The moving end of a cable chain rides with a robot's tool slide, on the far side of a servo and an arm. This bracket links the two. From the slide's centreline: x up, y along the travel, z toward the tool (mm).

- Slide: upper face at x 52, from z 53 to 70; M4 thread at y 25, z 57.3; 4 mm dowel at y −25, z 57.3, standing 2.2 proud
- Nothing may reach the tool face, z 70
- Servo and its plugs: up to x 109 and z 64; the arm behind is lower
- Chain end: its seat faces up at x 132.5; M5 screws at y 8.5, z −50 and −64
- A 14 mm cable socket hangs under the same level: M5 screws at y 8.5, z 7 and −23
- Chain and cable weigh 5 N; it isn't a handle
- Assembly from above with a straight key
- 500 a year

The way is up in front of the servo, then back over it: a strip with two bends, laser cut from S355 sheet, 2.28 mm thick and 60 mm wide. The upright part has only z 64 to 70 to pass through. It lies between 66.7 and 69 mm, clear of the plugs and 1 mm behind the tool face. That 1 mm is too little: the usual ±1° at the lower bend can lean the top of this 80 mm upright 1.4 mm forward, past the tool face, and the play in the screw's hole and the paint add 0.3 mm. The upright must move back by 1 mm, to between 65.7 and 68 mm (`Y_BRACKET_BACK` = 2). If it leans 1° backward instead, it still clears the plugs by 0.4 mm, play and paint included.

The load is light. 5 N at 126 mm from the upper bend gives 630 N mm, or 12 MPa in this section, and the chain's end sinks by under 1 mm.

A single M4 screw holds the foot, and the dowel keeps it from turning; its 4.1 mm hole lets the bracket go on by hand. The dowel ends inside the sheet. The screw lies under the top leg, so that leg has a 6 mm hole right above it for the key.

Holes close to a bend would stretch, so those are drilled after bending. The screw clamps only 2.28 mm and needs thread locker. Paint protects the steel. The dowel's hole is plugged while it is painted: a coat of 0.06 mm would take 0.12 mm off its width, and the dowel has only 0.09 mm of play.

The model, in CadQuery:

```python
"""Y chain bracket. In the Y carriage's frame: it stands on the upper ear and reaches back over the servo and the arm."""

import cadquery as cq

SIDES = (-1, 1)
CLEAR = {3: 3.4, 4: 4.5, 5: 5.5}
TABLE_Z = 70
EAR_OUT = 52
BRACKET_HOLE_Y, BRACKET_HOLE_Z = 25, 57.3  # the chain bracket's screw, outboard of the middle
BRACKET_DOWEL_HOLE = 4.1
ARM_HALF = 15
SUPPORT_W = 70
HANGER_T = 3.04
END_SCREW = 4.5
Y_CHAIN_SHIFT = 11
Y_MOVING_HOLES = [(-END_SCREW, side * 7) for side in SIDES]
Y_BRACKET_R = 3.5
Y_BRACKET_T, Y_BRACKET_W, Y_BRACKET_TOP, Y_BRACKET_CORNER = 2.28, 60, 132.5, 5  # it carries 5 N of chain and is no handle
Y_BRACKET_FOOT, Y_BRACKET_TIP, Y_BRACKET_BACK, DRIVER_WAY = 51, -78, 1, 6  # its web stands back from the tool's face
OUTLET_Z = -8
STRAP_SPAN = 30
Y_MOVING_PIVOT = 13
Y_CHAIN_Y = -ARM_HALF - HANGER_T - SUPPORT_W / 2 + Y_CHAIN_SHIFT

BRACKET_DOWEL, BRACKET_SCREW = [(k * BRACKET_HOLE_Y, BRACKET_HOLE_Z) for k in SIDES]

WEB_TOP_Z, TOP_FACE_X = TABLE_Z - Y_BRACKET_BACK, Y_BRACKET_TOP + Y_BRACKET_T
WEB_UNDER_Z, EAR_LEG_X = WEB_TOP_Z - Y_BRACKET_T, EAR_OUT + Y_BRACKET_T
OUTER_R = Y_BRACKET_R + Y_BRACKET_T
DRIVER_HOLE = (BRACKET_HOLE_Y, BRACKET_HOLE_Z)
Y_BRACKET_TOPS = [(Y_MOVING_PIVOT + a, Y_CHAIN_Y - ARM_HALF + b) for a, b in Y_MOVING_HOLES]
STRAP_SCREWS = [(Y_MOVING_PIVOT - END_SCREW, OUTLET_Z + side * STRAP_SPAN / 2) for side in SIDES]


def holes(x, points, d):
    """Cutters through a leg of the sheet whose lower face is at x; the points are (y, z)."""
    return cq.Workplane("YZ", origin=(x, 0, 0)).pushPoints(points).circle(d / 2).extrude(Y_BRACKET_T)


bracket = (
    cq.Workplane("XZ")
    .moveTo(EAR_OUT, Y_BRACKET_FOOT)
    .lineTo(EAR_OUT, WEB_TOP_Z - OUTER_R)
    .tangentArcPoint((OUTER_R, OUTER_R))
    .lineTo(TOP_FACE_X - OUTER_R, WEB_TOP_Z)
    .tangentArcPoint((OUTER_R, -OUTER_R))
    .lineTo(TOP_FACE_X, Y_BRACKET_TIP)
    .lineTo(Y_BRACKET_TOP, Y_BRACKET_TIP)
    .lineTo(Y_BRACKET_TOP, WEB_UNDER_Z - Y_BRACKET_R)
    .tangentArcPoint((-Y_BRACKET_R, Y_BRACKET_R))
    .lineTo(EAR_LEG_X + Y_BRACKET_R, WEB_UNDER_Z)
    .tangentArcPoint((-Y_BRACKET_R, -Y_BRACKET_R))
    .lineTo(EAR_LEG_X, Y_BRACKET_FOOT)
    .close()
    .extrude(Y_BRACKET_W / 2, both=True)
)

# the corners of both tips
bracket = bracket.edges("|X").filter(lambda e: e.Center().z < Y_BRACKET_FOOT + 1).fillet(Y_BRACKET_CORNER)

for x, points, d in (
    (EAR_OUT, [BRACKET_SCREW], CLEAR[4]),
    (EAR_OUT, [BRACKET_DOWEL], BRACKET_DOWEL_HOLE),
    (Y_BRACKET_TOP, [DRIVER_HOLE], DRIVER_WAY),
    (Y_BRACKET_TOP, Y_BRACKET_TOPS + STRAP_SCREWS, CLEAR[5]),
):
    bracket = bracket.cut(holes(x, points, d))

result = bracket
```
